Moves a contactor's contacts with its magnet. Datum: housing deck, z forward; mm.
- Rests against the deck; travels 5.5 rearward.
- Posts, pitch 13.1, pass openings 8.7 wide: three (x 0, ±26.2) 7 high, showing at z 28; two (x ±13.1) 8.3 high, guided z 19.9–26.4.
- Side ribs 6.8 apart beyond |x| 29.5, z −23 to 0; walls at |x| 31.8.
- Main bridges: waist 4.3, rear face z 11.5; springs 4.1 across end at z 23.
- Each ±13.1 post holds two bridges, waist 3, springs 2.8 across. Rear one: rear face z 8.6, spring to z 14.1. Front one: spring from z 15.6; picked up at z 21.1. Creepage between them 6.3.
- Armature 56 wide, 16 high, padded back at z −3.5; centre-grooved pin 2.5×22, 2.65 across its grooves, at z −7.5 must let it rock.
- Return springs, inside 5.8, at y ±15, z −2.5.
- 24 N of springs; arcs; iron at 93 °C.

Arcs burn beside this part and hot iron hangs from it, so it is thermoset bakelite, which doesn't melt. Its mould parts at mid-height, with 1° of draft on the posts and crossbar, and a slide from the rear forms the space for the armature.

A 63 mm crossbar carries five posts. Shoes at its ends reach z −16 and run between the side ribs with at least 0.15 mm a side. The two 8 mm posts reach z 26.1; at full travel their last 0.7 mm, 0.4 mm of it chamfered, is still in the front guides.

Windows 4.6 and 3.3 mm wide hold the bridges, with a peg for each spring. A 1.5 mm web parts the two bridges of a shared post. Creepage round it is 2.6 + 1.5 + 2.6 = 6.7 mm; a 6.5 mm post would give only 5.2.

Cheeks 2.85 mm thick straddle the armature. Their 2.8 mm holes leave the pin 0.15 mm a side, so the poles can seat flat.

CAD program (FreeCAD, mm):

```python
"""Carrier. A crossbar with five posts, parted at mid-height; the three long posts show at the front.

Here z runs forward from the mounting panel, so the deck, the brief's datum, lies at z 58.
"""

import FreeCAD as App
import Part
from FreeCAD import Vector
import math

FRONT = 86
DRAFT = 0.5
SLOPE = math.tan(math.radians(DRAFT))
GUIDE_PLAY = 0.15  # a side, where the carrier and the armature bear their weight
PITCH = 13.1
MAIN, AUX = (-2 * PITCH, 0, 2 * PITCH), (-PITCH, PITCH)  # middles of the bays
DECK_Z = 58
SEAT_Z = 62.3
BLOCK_Z = 77.9
STRIP_T = 1.2
GAP, WIPE = 3.6, 1.9  # in use, play at the armature pin leaves 1.75 of wipe
MAIN_TIP, AUX_TIP = (4.5, 1.2, 0.6), (3.5, 0.6, 0.25)  # across, high, tail
AUX_PIP = (1, 0.5)
MAIN_WINDOW = 4.6
AUX_WINDOW = 3.3
CRANK = 1.7
FIXED_Z = SEAT_Z + STRIP_T
NC_BACK = BLOCK_Z - STRIP_T
MAIN_Z = FIXED_Z + 2 * MAIN_TIP[1] + GAP  # tip sides of the bridges' waists
NO_Z = FIXED_Z + 2 * AUX_TIP[1] + GAP - CRANK
NC_Z = NC_BACK - 2 * AUX_TIP[1] + CRANK
POST_W, POST_H, POST_END, POST_CHAMFER = 8.2, 6.5, 5, 0.4
AUX_POST_H, WEB_T = 8, 1.5  # the web parts NO from NC, with 6.7 of creepage
AUX_END = NC_Z + WIPE + POST_END  # stays in its guide through the stroke
WEB_Z = (NO_Z + NC_Z + WIPE - WEB_T) / 2
BAR_Z, BAR_W, SHOE_Z, SHOE_T, WING_Y, WING_Z = 54.5, 63, 42, 3, 18.7, 55.5
CHEEK_W = 10
PIN_HOLE = 2.8
PIN_L = 22
RETURN_Y = 15
STACK = 16
YOKE = 7.5
RIVET_Z = 3.5
PAPER_T = 0.5
ARMATURE_Z = BAR_Z - PAPER_T
PIN_Z = ARMATURE_Z - RIVET_Z
PEG_D = 6


def drafted(x, width, z0, z1, reach, taper):
    """A block centred on x, parted at y = 0, its four sides drawn in by the taper towards both ends."""
    x0, x1 = x - width / 2, x + width / 2
    d = reach * math.tan(math.radians(taper))
    half = Part.makeWedge(x0, 0, z0, z0 + d, x0 + d, x1, reach, z1, z1 - d, x1 - d)
    return half.fuse(half.mirror(Vector(0, 0, 0), Vector(0, 1, 0))).removeSplitter()


posts = []
for bays, end, high in ((AUX, AUX_END, AUX_POST_H), (MAIN, FRONT, POST_H)):
    for x in bays:
        post = drafted(x, POST_W, WING_Z, end, high / 2, 1)
        rims = [e for e in post.Edges
                if abs(e.CenterOfMass.y) > high / 2 - 0.01 and e.CenterOfMass.z > end - 0.1]
        posts.append(post.makeChamfer(POST_CHAMFER, rims))

# crossbar and guide shoes
bar = drafted(0, BAR_W, SHOE_Z, DECK_Z, POST_H / 2, 1)
bar = bar.cut(drafted(0, BAR_W - 2 * SHOE_T, SHOE_Z - 1, BAR_Z, POST_H, 1 * -1))
carrier = bar.multiFuse(posts).removeSplitter()

# each bridge has a window and a spring peg of its own
windows = ((MAIN, MAIN_WINDOW, MAIN_Z, FRONT - POST_END), (AUX, AUX_WINDOW, NO_Z, WEB_Z), (AUX, AUX_WINDOW, WEB_Z + WEB_T, NC_Z + WIPE))
for bays, width, floor, end in windows:
    for x in bays:
        carrier = carrier.cut(drafted(x, width, floor, end, POST_H, -DRAFT))
pegs = [Part.makeCone(1.6, 1.1, 1.3, Vector(x, 0, FRONT - POST_END + 0.1), Vector(0, 0, -1)) for x in MAIN]
for x in AUX:
    for side in (-1, 1):
        pegs.append(Part.makeCone(1.35, 0.85, WEB_T / 2 + AUX_PIP[1], Vector(x, 0, WEB_Z + WEB_T / 2), Vector(0, 0, side)))

# cheeks for the armature and wings for the return springs
cheeks = drafted(0, CHEEK_W, ARMATURE_Z - YOKE, DECK_Z, PIN_L / 2, DRAFT)
cheeks = cheeks.cut(Part.makeBox(CHEEK_W + 2, STACK + 2 * GUIDE_PLAY, BAR_Z - SHOE_Z,
                                 Vector(-CHEEK_W / 2 - 1, -STACK / 2 - GUIDE_PLAY, SHOE_Z)))
# the pin's grooves pass freely, and its play lets the poles seat flat
cheeks = cheeks.cut(Part.makeCylinder(PIN_HOLE / 2, 2 * PIN_L, Vector(0, -PIN_L, PIN_Z), Vector(0, 1, 0)))
wings = drafted(0, POST_W, WING_Z - RETURN_Y * SLOPE, DECK_Z, WING_Y, DRAFT)
for y in (-RETURN_Y, RETURN_Y):  # pointed, to find the springs
    pegs.append(Part.makeCone(PEG_D / 2 - 0.3, 1.2, 3.5, Vector(0, y, WING_Z + 0.1), Vector(0, 0, -1)))

result = carrier.multiFuse([cheeks, wings] + pegs).removeSplitter()
Part.show(result)
```
